You have the rear half of a toy robot's left forearm. Datum: elbow ball's centre, x outward from the body, y back, z up the arm.

The front half meets it at y 0. One 1.7 × 8 screw goes in from behind at z −5.6, into a 3.1 spigot that stands 0.8 past the seam. The elbow ball is 6.4, pressed back with 10 N; its 4.3 stem points up, tilts 15° all round and folds 60° toward the body. It must hold 0.4 mN·m.

The hand's peg turns in the lower end, z −13: neck 4, head 6 across from z −10.9 to −8.9, pressed back with 6 N.

A trim panel 7 wide and 9.6 tall sits across the outer seam at z −5.8, its back at x 5.55. Its eye, 3.2 across and 1.2 thick, hangs on the front's 1.2 pin at x 4.1, which reaches y 2.2. 200,000 a year.

This half is the hard seat that ball and peg are pushed against. The ball's seat is set 0.12 mm forward, so the ball does touch it, and is cored to a ring. With rubber in front, the elbow holds about 10 × 3.2 × (0.4 + 0.2) = 19 mN·m fore and aft. It holds least in the 60° fold, which turns about the line of the push: there the ring, about 1.7 mm out, gives 10 × 1.7 × 0.2 = 3.4 mN·m and the rubber a little more, still far above 0.4. The peg's head turns on a rib about 2.2 mm wide.

The mouth narrows to about 5.6 mm, so the 6.4 mm ball can't pull out, then flares for the 15° tilt. A 5 mm notch on the body side lets the stem fold.

It is an ABS half barrel, 17 mm long and about 16 across, with a 1.3 mm wall and a 2 mm floor at the wrist. Left solid round the ball, and between screw and panel, it would be up to about 4 mm thick, three times the wall, and the skin would sink there. So both places are cored from the seam, up to z 1.5, to walls of about 1.3 mm. What stands is the seat's ring, 6 across with its rim at y 2, the walls round screw and pin, and a wall that backs the panel. The pin's hole runs on to y 4.8, so that its boss isn't a lump either. The mouth's lips stay thicker, up to about 2.3 mm, because they keep the ball in. So do the places where the peg's rib, the ring and the pin's wall meet the skin, up to about 2.4 mm. A faint sink may still show at all of these, so look for it on the first mouldings. The screw's head sits 2.8 mm from the seam, which leaves 6 mm of thread in the front half. Window, pin hole and eye pocket all open at the seam, so they need no side cores. A slanted groove decorates the outside.

The model, in FreeCAD:

```python
"""Left forearm rear."""

import math
import FreeCAD as App
import Part
from FreeCAD import Vector

DRAFT, RIB_DRAFT = 1.0, 0.6  # plastics
FIT = 0.1  # between pieces that stay put
PLAY = 0.15  # a side, between pieces that move
SMALL_SCREW_D = 1.7
SCREW_CLEAR = 0.3  # on the diameter
RELIEF = 0.35  # depth of the slanted groove
ARM_D = 4.3
ELBOW_BALL = 6.4
ELBOW_SWING = 15
FOREARM_ROWS = [(4.6, 4), (5.6, 2.4), (6.8, 0), (7.7, -3), (8.05, -6), (7.9, -9.5), (7.3, -13)]  # radius, and height over the elbow
FOREARM_WALL, FOREARM_FLOOR = 1.3, 2
WRIST_Z = FOREARM_ROWS[-1][1]
NOTCH_W = 5
STRIPE_Z, STRIPE_ANGLE, STRIPE_W = -3.6, 43, 0.9  # the slanted groove
PANEL_Z = -5.8
PANEL_L = 9.6
PANEL_W = 7
PANEL_PEG_X, PANEL_PEG_D, PANEL_TONGUE = 4.1, 1.3, 1.2
FOREARM_SCREW_Z, FOREARM_SCREW_SEAT, SMALL_WELL_D = -5.6, 2.8, 4.2
WRIST_D = 4
WRIST_HEAD_D = 6
ELBOW_SEAT_BACK = 0.12
FOREARM_SPIGOT_D = 3.2
FOREARM_SPIGOT_L = 0.8


def tan(angle):
    return math.tan(math.radians(angle))


def cos(angle):
    return math.cos(math.radians(angle))


def rod(start, end, d, d_end=None):
    start = Vector(start)
    way = Vector(end) - start
    if d_end in (None, d):
        shape = Part.makeCylinder(d / 2, way.Length, start, way)
    else:
        shape = Part.makeCone(d / 2, d_end / 2, way.Length, start, way)
    return shape.rotated(start, way, 37)  # keeps the seam off the parting plane


def boss(tip, root, d, draft=DRAFT):
    """A round boss or hole, d across at its tip and wider toward its root."""
    return rod(tip, root, d, d + 2 * (Vector(root) - Vector(tip)).Length * tan(draft))


def post(at, y_tip, y_root, d, draft=DRAFT):
    return boss((at[0], y_tip, at[1]), (at[0], y_root, at[1]), d, draft)


def stem_room(centre, way, d, swing, length):
    """The room that a stem sweeps when its ball tilts by swing all round."""
    root = (d + 2 * PLAY / 2) / cos(swing)
    return rod(centre, Vector(centre) + Vector(way).normalize() * length, root, root + 2 * length * tan(swing))


def prism(x0, x1, z0, z1, y_wide, y_narrow, draft=DRAFT):
    """A rectangle in x and z, drawn along y from y_wide, where it has its size, to y_narrow."""
    inset = abs(y_narrow - y_wide) * tan(draft)
    a, b = (0, inset) if y_wide < y_narrow else (inset, 0)
    return Part.makeWedge(x0 + a, min(y_wide, y_narrow), z0 + a, z0 + b, x0 + b,
                          x1 - a, max(y_wide, y_narrow), z1 - a, z1 - b, x1 - b)


def side_prism(corners, x_start, x_end):
    """An outline in y and z, drawn along x."""
    points = [Vector(x_start, y, z) for y, z in corners]
    return Part.Face(Part.makePolygon(points + points[:1])).extrude(Vector(x_end - x_start, 0, 0))


def rounding(edge, corner, outward, near, far, r):
    """A fillet between the skin's curve and the straight end that meets it at corner: its arc's three points, and where it leaves the curve."""
    for _ in range(60):
        u = (near + far) / 2
        on_curve = edge.valueAt(u)
        centre = on_curve + Vector(1, 0, 0).cross(edge.tangentAt(u)) * r
        if (corner - centre).dot(outward) < r:
            near = u
        else:
            far = u
    on_end = centre + outward * r
    middle = centre + (on_curve + on_end - centre * 2).normalize() * r
    return on_curve, middle, on_end, u


def barrel(grow=0.0):
    """The forearm's skin about the elbow; its ends are slightly conical, for draft."""
    rows = [Vector(0, -r - grow, z) for r, z in FOREARM_ROWS]
    top, end = rows[0], rows[-1]
    spline = Part.BSplineCurve()
    spline.interpolate(rows)
    edge = spline.toShape()
    first, last = edge.ParameterRange
    half_way = (first + last) / 2
    sin_end = math.sin(math.radians(2))
    a0, a1, a2, u0 = rounding(edge, top, Vector(0, -sin_end, cos(2)), first, half_way, 0.5)
    b0, b1, b2, u1 = rounding(edge, end, Vector(0, -sin_end, -cos(2)), last, half_way, 0.5)
    ends = Part.makePolygon([b2, Vector(0, 0, end.z + end.y * tan(2)), Vector(0, 0, top.z - top.y * tan(2)), a2])
    outline = Part.Wire([Part.Arc(a2, a1, a0).toShape(), spline.toShape(u0, u1), Part.Arc(b0, b1, b2).toShape()] + ends.Edges)
    return Part.Face(outline).revolve(Vector(0, 0, 0), Vector(0, 0, 1), 360)


def panel_prism(grow):
    """The panel's outline, from the side: narrower at front and back, for draft."""
    half_w, half_l = PANEL_W / 2 + grow, PANEL_L / 2 + grow
    solid = side_prism([(y, PANEL_Z + up * (half_l - abs(y) * tan(2))) for y, up in ((0, 1), (-half_w, 1), (-half_w, -1), (0, -1), (half_w, -1), (half_w, 1))], 4.6, 10)
    return solid.makeFillet(0.9 + grow, [e for e in solid.Edges if e.BoundBox.XLength > 1 and abs(e.CenterOfMass.y) > 1])


def behind_panel(gap=0.0):
    """What lies inboard of the panel's back, which is a shallow wedge"""
    back = PANEL_PEG_X + 1.45 - gap
    corners = [Vector(x, y, -20) for x, y in ((back, 0), (back + 0.1, 5), (0, 5), (0, -5), (back + 0.1, -5), (back, 0))]
    return Part.Face(Part.makePolygon(corners)).extrude(Vector(0, 0, 40))


def forearm_openings():
    """What is open toward the seam and breaks the skin: elbow mouth, notch, panel window and wrist bore."""
    half = NOTCH_W / 2
    notch = side_prism([(0, 6), (-half, 6), (-half, -half + 0.1), (0, -half), (half, -half + 0.1), (half, 6)], 0, -10)
    notch = notch.makeFillet(1.8, [e for e in notch.Edges if e.BoundBox.XLength > 1 and abs(e.CenterOfMass.y) > 1 and e.CenterOfMass.z < 0])
    return [stem_room((0, 0, 0), (0, 0, 1), ARM_D, ELBOW_SWING, 6), notch, panel_prism(FIT).cut(behind_panel(FIT)),
            rod((0, 0, WRIST_Z - 1), (0, 0, WRIST_Z + FOREARM_FLOOR + 1), WRIST_D + 2 * FIT)]


def forearm_stripe():
    """The groove that runs slantwise round the barrel."""
    half_w = (STRIPE_W + 0.3) / 2
    band = prism(-15, 15, -half_w, half_w, 9, -0.5, 1.5)
    band = band.rotated(Vector(0, 0, 0), Vector(0, -1, 0), STRIPE_ANGLE).translated(Vector(0, 0, STRIPE_Z))
    return band.cut(barrel(-RELIEF))


def forearm_well():
    at = (0, FOREARM_SCREW_Z)
    return post(at, FOREARM_SCREW_SEAT, 10, SMALL_WELL_D).fuse(post(at, -0.5, FOREARM_SCREW_SEAT + 1, SMALL_SCREW_D + SCREW_CLEAR, RIB_DRAFT))


floor, roof, screw, peg = WRIST_Z + FOREARM_FLOOR, 1.5, (0, FOREARM_SCREW_Z), (PANEL_PEG_X, PANEL_Z)  # the roof is the underside of the mouth's lips
eye_room = (PANEL_TONGUE + FIT) / 2

room = barrel(-FOREARM_WALL).common(prism(-9, 9, floor, roof, -0.5, 9))
for solid in (
    post(screw, -1, 9, 5.2),
    post(screw, FOREARM_SCREW_SEAT - 1.2, 9, SMALL_WELL_D + 1.9),
    prism(-1.2, 1.2, floor - 1, FOREARM_SCREW_Z, 9, WRIST_HEAD_D / 2),  # the peg's head turns on this rib
    post((0, -0.4), 2, 9, 6),  # the ring on which the ball is seated
    prism(PANEL_PEG_X, PANEL_PEG_X + 1.8, PANEL_Z - 1.7, PANEL_Z + PANEL_L / 2, 9, eye_room),  # backs the panel; its window trims this wall
    post(peg, eye_room, 9, PANEL_PEG_D + 2.3),  # the wall round the pin
):
    room = room.cut(solid)
room = room.removeSplitter()

half = barrel().cut(forearm_stripe()).cut(room)
half = half.cut(Part.makeSphere(ELBOW_BALL / 2 + FIT, Vector(0, -ELBOW_SEAT_BACK, 0)))
half = half.cut(post((0, -0.4), 5.2, 0, 3.4))  # the rear seat is cored to a ring
for opening in forearm_openings():
    half = half.cut(opening)
half = half.cut(post(peg, eye_room, -1, PANEL_PEG_D + 2.1))  # room for the panel's eye
half = half.common(Part.makeBox(200, 100, 200, Vector(-100, 0, -100)))
for hole in (
    forearm_well(),
    post(peg, 4.8, 0, PANEL_PEG_D + FIT, RIB_DRAFT),
    post(screw, FOREARM_SPIGOT_L + 2 * FIT, -1, FOREARM_SPIGOT_D + FIT),
):
    half = half.cut(hole)

result = half.removeSplitter()
Part.show(result)
```
